- Upper half of a split plain bearing for a horizontal shaft. The weight rests on the lower half; this half closes the bearing and spreads its oil.
- Journal: 109.84 mm, 1,000 rpm, 1,900 rpm in a runaway. Wanted play: 0.16 mm.
- Bearing length: 130 mm. The halves meet at the axis's height.
- Housing: seats of radius 80, from 14 to 55 mm each side of the bearing's middle. They must also hold the shell lengthwise.
- Oil ring: loose, 220 mm bore, 20 mm wide. It hangs on top of the journal at the middle and brings oil up.
- Stop pin: 10 mm, from above, 35 mm from the middle, down to radius 70.
- In one of the two places a shaft collar runs 0.2 mm from the shell's end, which must catch it if the thrust reverses.
- 60 a year.

This half has to let a loose ring reach the journal and still guide the oil. A 22 mm slot across the top gives the 20 mm ring 1 mm on each side. The slot's floors fall 15° toward the journal, so oil that drips from the ring runs inward. It ends in two pockets at the joint, 98 mm long and cut 3 mm into the bore. They spread the oil along the journal, and about 14 mm of closed bore at each end holds it back.

The back is CuSn12 bronze, lined with white metal in the bore and on the ends, since one end may meet the collar. Each half is turned as a full ring and milled down to the joint. Sawing one ring in two would lose the width of the cut.

Flanges of radius 90 sit outside the housing's seats and fix the shell lengthwise. A 10.5 mm blind hole takes the stop pin, which keeps the shell from turning; 13 mm of wall remains under it.

CAD program (FreeCAD, mm):

```python
"""Upper shell. The origin is on the shaft's axis at the bearing's middle; z runs along the shaft and y points up."""

import math
import FreeCAD as App
import Part
from FreeCAD import Vector

SLIP = 0.06
JOURNAL_D = 110
SHELL_R = 80
SHELL_L = 130
SHELL_LIP = 10
STOP_PIN_Z = 35
OIL_SLOT = 22
OIL_SLOT_FLOOR = 16
OIL_POCKET = (100, 12)
OIL_SLOT_FALL = 15
UPPER_POCKET = 22
PIN_HOLE = 10.5
SIDES = (-1, 1)


def tan(angle):
    return math.tan(math.radians(angle))


def outline(points):
    """A face through points."""
    return Part.Face(Part.makePolygon(points + points[:1]))


def stop_pin(z, r):
    """A point on the pin's axis, at height r. The pin sits in the housing's upper part, so that the lower half can roll out round the shaft."""
    return Vector(0, r, z)


OIL_POCKETS = [side * (JOURNAL_D / 2 - 3) for side in SIDES]


def oil_pocket(x, depth):
    """A round-ended slot along the shaft, cut to depth from the joint."""
    length, width = OIL_POCKET
    r = width / 2
    c = length / 2 - r
    a, b = Vector(x - r, -depth, -c), Vector(x - r, -depth, c)
    d, e = Vector(x + r, -depth, c), Vector(x + r, -depth, -c)
    wire = Part.Wire([
        Part.LineSegment(a, b).toShape(),
        Part.Arc(b, Vector(x, -depth, c + r), d).toShape(),
        Part.LineSegment(d, e).toShape(),
        Part.Arc(e, Vector(x, -depth, -c - r), a).toShape(),
    ])
    return Part.Face(wire).extrude(Vector(0, 2 * depth, 0))


def half_shell(depth):
    """Bronze back, lined with white metal in the bore and on the ends."""
    end, seat, bore = SHELL_L / 2, SHELL_L / 2 - SHELL_LIP + SLIP / 2, JOURNAL_D / 2
    half = [(bore, end - 2), (bore + 2, end), (SHELL_R + 10, end), (SHELL_R + 10, seat), (SHELL_R, seat)]
    profile = outline([Vector(r, 0, z) for r, z in half + [(r, -z) for r, z in half[::-1]]])
    shell = profile.revolve(Vector(0, 0, 0), Vector(0, 0, 1), 180)
    return shell.cut([oil_pocket(x, depth) for x in OIL_POCKETS])


shell = half_shell(UPPER_POCKET)
gate = [(SHELL_R / 2, OIL_SLOT_FLOOR - SHELL_R / 2 * tan(OIL_SLOT_FALL)), (SHELL_R + 12, OIL_SLOT_FLOOR + 12 * tan(OIL_SLOT_FALL)), (SHELL_R + 12, SHELL_R + 12)]
gate += [(-x, y) for x, y in gate[::-1]]
slot = outline([Vector(x, y, -OIL_SLOT / 2) for x, y in gate]).extrude(Vector(0, 0, OIL_SLOT))
shell = shell.cut(slot)  # the oil ring rides on the journal here
shell = shell.cut(Part.makeCylinder(PIN_HOLE / 2, 14, stop_pin(STOP_PIN_Z, SHELL_R - 12), Vector(0, 1, 0)))

result = shell.removeSplitter()
Part.show(result)
```
